A coolant pump's lower shaft bearing is a ceramic bush, 16 mm bore, 19.9 mm outside, 5 mm long. It needs a holder that fixes it to a stainless steel plate, 0.8 mm thick, with a 20.05 mm hole.

Heights count up from the plate's underside. The shaft's hard sleeve, 15.92 mm outside, turns in the bush and extends from −2.4 to +8.6 mm; the bush must lie wholly within that length. The next impeller's inlet collar, 29.4 mm inside, starts at 5 mm and surrounds the top of the bearing. At least 250 mm² must stay open between it and your part, since all the liquid passes there.

The bearing takes side load only, a few newtons, at 3,500 rpm in coolant. The bush is brittle, so don't rely on a press fit. We build 8,000 pumps a year, one holder in each.

Concentricity matters most here: the bush has only 0.08 mm of running play. So I turn the holder from stainless 304 hollow bar, with bush seat and plate spigot in one chucking.

The spigot is 20 mm across and 0.8 mm long, flush in the plate, and welded there. The bush goes into a 20 mm counterbore, 5 mm deep. The 0.05 mm gap all round is for epoxy, which spares the ceramic any press stress. But the gap doesn't centre the bush: it can sit 0.05 mm off, and the spigot's play in the plate adds 0.025 mm, while the sleeve has only 0.04 mm per side. So the bush is glued in after welding, and a close-fitting mandrel must hold it on the shaft's axis until the epoxy has set. A ledge with an 18 mm bore sets its height, at 1.5 to 6.5 mm, well inside the sleeve's length, and clears the turning sleeve by about 1 mm.

The outside is 22 mm. That leaves a 1 mm wall round the bush and an open ring of π/4 × (29.4² − 22²) = 299 mm² to the impeller inlet. At 24 mm the ring would shrink to 226 mm² and throttle the flow.

The part in FreeCAD (millimetres):

```python
"""Bush holder."""

import FreeCAD as App
import Part
from FreeCAD import Vector

SHEET = 0.8
HOLDER_D = 20
HOLDER_RIM = 22
HOLDER_BORE = 18
LEDGE = 1.5
BUSH = (16, 19.9, 5)

holder = Part.makeCylinder(HOLDER_D / 2, SHEET)  # spigot, flush in the bush plate
rim = Part.makeCylinder(HOLDER_RIM / 2, LEDGE + BUSH[2] - SHEET, Vector(0, 0, SHEET))
holder = holder.fuse(rim)

bore = Part.makeCylinder(HOLDER_BORE / 2, LEDGE + BUSH[2] + 2, Vector(0, 0, -1))
seat = Part.makeCylinder((BUSH[1] + 0.1) / 2, BUSH[2] + 1, Vector(0, 0, LEDGE))
holder = holder.cut(bore).cut(seat).removeSplitter()

result = holder
Part.show(result)
```
